- Gives an end stop a firm footing on the post of a travelling machine.
- Post: steel tube with an 8 mm wall and 16 mm corner radius. The stop's centre is 20 mm outward from the middle of the 100 mm wide front face.
- Stop: its foot is 60 mm high and 40 mm wide. Two M12 screws, one above the other and 36 mm apart, reach 14 mm out of the foot.
- A buffer on the stop takes 18 kN sideways, 55 mm in front of the foot, when the carriage runs into it.
- The stop must come off with a hex key.
- Needed: 160 a year.

The buffer's force tips the stop over the edge of its foot, 20 mm from the screws. Each screw then pulls 18 x 55 / 20 / 2 = 25 kN. In the post's 8 mm wall an M12 thread would see about 165 MPa in shear, too much for mild steel. With 14 mm engaged it sees 95 MPa. Hence a separate pad, 15 mm thick, with both threads right through.

It is laser-cut from S235 and tapped, then welded to the post. Its 40 mm width equals the stop's and stays within the post's width, though the outer 6 mm lie over the rounded corner. The 70 mm height leaves 5 mm above and below the stop's foot. The threads are masked when the frame is painted.

The part in CadQuery (millimetres):

```python
"""Stop pad, lying on its back: z = 0 meets the post and y points up it. The origin is the stop's centre, 20 mm outward from the middle of the post's face."""

import cadquery as cq

TRAVERSE_END_SCREW = 12
STOP_HOLES, STOP_PAD = (-18, 18), (40, 70, 15)

pad = (
    cq.Workplane("XY")
    .box(*STOP_PAD, centered=(True, True, False))
    .faces(">Z")
    .workplane(origin=(0, 0, 0))
    .pushPoints([(0, y) for y in STOP_HOLES])
    .hole(TRAVERSE_END_SCREW)  # M12
)

result = pad
```
